A robot's turret has a cable channel in its side that needs a cover. Measure x forward from the swivel axis and z up from the base's sole. The channel's corners are at (−128, 238), (−128, 180), (24, 180), (100, 292), (72, 312) and (−6, 238). A sleeved harness leaves through the upper front end, which must stay open. A flat land 9 to 16 mm wide surrounds the rest, with M4 threads at (−135.5, 214), (−58, 243.5), (−50, 173), (34, 282) and (76, 247). A 6 mm cable runs down the outside at 228° from +x and has to be tied at (40, 212). An access hole at (18, 235) takes a blind grommet made for a 12 mm hole in a 2 mm panel. Dust is abrasive; quantity 1,500 a year.

Everything it meets lies in one plane, so the cover is a flat blank of about 230 × 124 mm. Its edge follows the land and stops short of the channel's upper front end, where the harness comes out. The grommet fixes the sheet at 2 mm, and five screws hold that down against the land. Two 4.5 mm holes, 7 mm apart, sit evenly either side of the outside cable, for a tie to pass through and round it at (40, 212). At 11 mm apart, the lower front hole would lie mostly over the land: its centre would be 0.7 mm past the channel's edge, and only 1.5 mm of its width open to the tie. At 7 mm, 3.5 mm of its width is open, and 2.5 mm of sheet is left between the two. I cut it by laser from DC01: the odd outline costs no more than a rectangle, and no press tool has to be paid for. It is tumbled to take the burr off, then painted.

CAD program (CadQuery, mm):

```python
"""Channel cover, drawn flat as seen from outside: x is the brief's x, y is its height z, and the face on the land is at z = 0."""

import math
import cadquery as cq

TIE_HOLE = 4.5
CLEAR = {3: 3.4, 4: 4.5, 5: 5.5, 6: 6.6, 8: 9, 10: 11, 12: 13.5, 16: 18}
CENTRE = (0, 0)


def polar(r, angle, at=CENTRE):
    return at[0] + r * math.cos(math.radians(angle)), at[1] + r * math.sin(math.radians(angle))


def ring(pcd, count, at=CENTRE, start=0):
    return [polar(pcd / 2, start + 360 * k / count, at) for k in range(count)]


SHEET_T = 2
SIDE_COVER = [(-143, 250, 4), (-143, 166, 45), (30, 166, 50), (90, 256, 8), (38, 292, 8), (-8, 250, 30)]
SIDE_SCREWS = [(-135.5, 214), (-58, 243.5), (-50, 173), (34, 282), (76, 247)]
SIDE_PLUG, SIDE_PLUG_HOLE = (18, 235), 12
CHANNEL_COVER_TIE = ((40, 212), 228)  # holes


def tie_holes(at, angle, apart=11):
    """Two holes, either side of a cable that runs at an angle."""
    return ring(apart, 2, at, angle + 90)


part = cq.Workplane("XY").polyline([(x, y) for x, y, r in SIDE_COVER]).close().extrude(SHEET_T)
for x, y, r in SIDE_COVER:
    part = part.edges(cq.selectors.NearestToPointSelector((x, y, SHEET_T / 2))).fillet(r)

result = (
    part.faces(">Z")
    .workplane(origin=(0, 0, 0))
    .pushPoints(SIDE_SCREWS)
    .hole(CLEAR[4])
    .pushPoints([SIDE_PLUG])
    .hole(SIDE_PLUG_HOLE)
    .pushPoints(tie_holes(*CHANNEL_COVER_TIE, apart=7))  # close together, so that the lower front hole opens into the channel
    .hole(TIE_HOLE)
)
```
